This is the main panel of a pool robot's filter. Water rises through it from the floor lid, and dirt stays below. Sizes are in mm from the floor under the robot's centre; x is travel.
- Its lower edge joins a 6 mm elastic cord round the lid's upstand, 231 in x by 296 in y. The cord lies at z 19 to 25, in a 4.4 mm channel between the upstand and the frame's wall. That wall rises beside the panel at about x ±119.5.
- A motor guard fills the middle: x ±62, from z 41 upward. Its four screw heads hang to z 37.8, at x ±52.5 and y ±143.5.
- The roof above falls from about z 165 at x ±70 to z 135 at x ±115. The heads of the handles' screws hang from it to z 147, at x ±87 and y ±138.
- A wire hoop on each side, at x ±99.5, rises to z 138 and may hold it up.
- Flat end panels close it at y ±148.
- It passes 14 m³/h and stops 0.1 mm particles. When clean, it should see no more than 10 mm/s through its surface.
- The owner rinses it with a hose.
- 20,000 a year.

The flow of 14 m³/h is 0.0039 m³/s, so 10 mm/s needs 0.39 m² of cloth. A flat panel would have under 0.07 m², so the cloth is pleated into the tall rooms on both sides of the guard.

Each side has four crests, at z 124, 138, 144 and 160, which step up under the sloping roof. The valleys are at z 62, which leaves room for dirt below. Between the sides, the cloth runs as a flat saddle at z 37.5, under the guard. That makes a strip about 1.58 m long and 296 mm wide, or 0.47 m², and 8.3 mm/s. The second crest on each side rests on the wire hoop.

The cloth is 70 micron polyester, 0.5 mm thick. A laser cuts the long strip and seals its edges against fraying. Warm formers then set the pleats, 7.3 mm from leg to leg.

The model, in FreeCAD:

```python
"""Filter bag. The bag's long panel of 70 micron cloth, pleated on both sides of a saddle under the motor guard."""

import math

import FreeCAD as App
import Part
from FreeCAD import Vector

FRAME_LOW = 19
HEM_X = 115.5
HEM_Y = 148
HEM_CORD_D = 6
HEM_CHANNEL = 4.4
BAG_T, BAG_X, BAG_SADDLE, PLEAT = 0.5, HEM_X + HEM_CHANNEL / 2, 37.5, 7.3
BAG_FOLDS = (124, 62, 138, 62, 144, 62, 160)  # heights of crests and valleys from the outside in, which give 0.47 square metres of cloth
BAG_LOW = FRAME_LOW + HEM_CORD_D - 0.8  # where the cloth meets the cord of its hem
BAG_LEGS = [BAG_X - k * PLEAT for k in range(len(BAG_FOLDS) + 1)]


def point(x, z):
    """A point of the section, which lies at the low y end of the bag."""
    return Vector(x, -HEM_Y, z)


def bag_face(out):
    """Half the section of one face of the cloth, from the hem over the pleats to the middle of the saddle."""
    r, here, edges = PLEAT / 2, point(BAG_X + out, BAG_LOW), []
    for k, (x, z) in enumerate(zip(BAG_LEGS, BAG_FOLDS)):
        up = (-1) ** k
        start, middle, end = point(x + up * out, z - up * r), point(x - r, z + out), point(x - PLEAT - up * out, z - up * r)
        edges += [Part.LineSegment(here, start).toShape(), Part.Arc(start, middle, end).toShape()]
        here = end
    x, z = BAG_LEGS[-1] - r, BAG_SADDLE + r  # centre of the bend into the saddle
    bend = (r - out) * math.sqrt(0.5)
    start, middle, end = point(x + r - out, z), point(x + bend, z - bend), point(x, BAG_SADDLE + out)
    return edges + [
        Part.LineSegment(here, start).toShape(),
        Part.Arc(start, middle, end).toShape(),
        Part.LineSegment(end, point(0, BAG_SADDLE + out)).toShape(),
    ]


# The allowances of the seams and the tunnel of the hem are left out
saddle_end = Part.LineSegment(point(0, BAG_SADDLE + BAG_T / 2), point(0, BAG_SADDLE - BAG_T / 2)).toShape()
hem_end = Part.LineSegment(point(BAG_X - BAG_T / 2, BAG_LOW), point(BAG_X + BAG_T / 2, BAG_LOW)).toShape()
edges = bag_face(BAG_T / 2) + [saddle_end] + bag_face(-BAG_T / 2)[::-1] + [hem_end]
half = Part.Face(Part.Wire(edges)).extrude(Vector(0, 2 * HEM_Y, 0))
bag = half.fuse(half.mirror(Vector(0, 0, 0), Vector(1, 0, 0))).removeSplitter()

result = bag
Part.show(result)
```
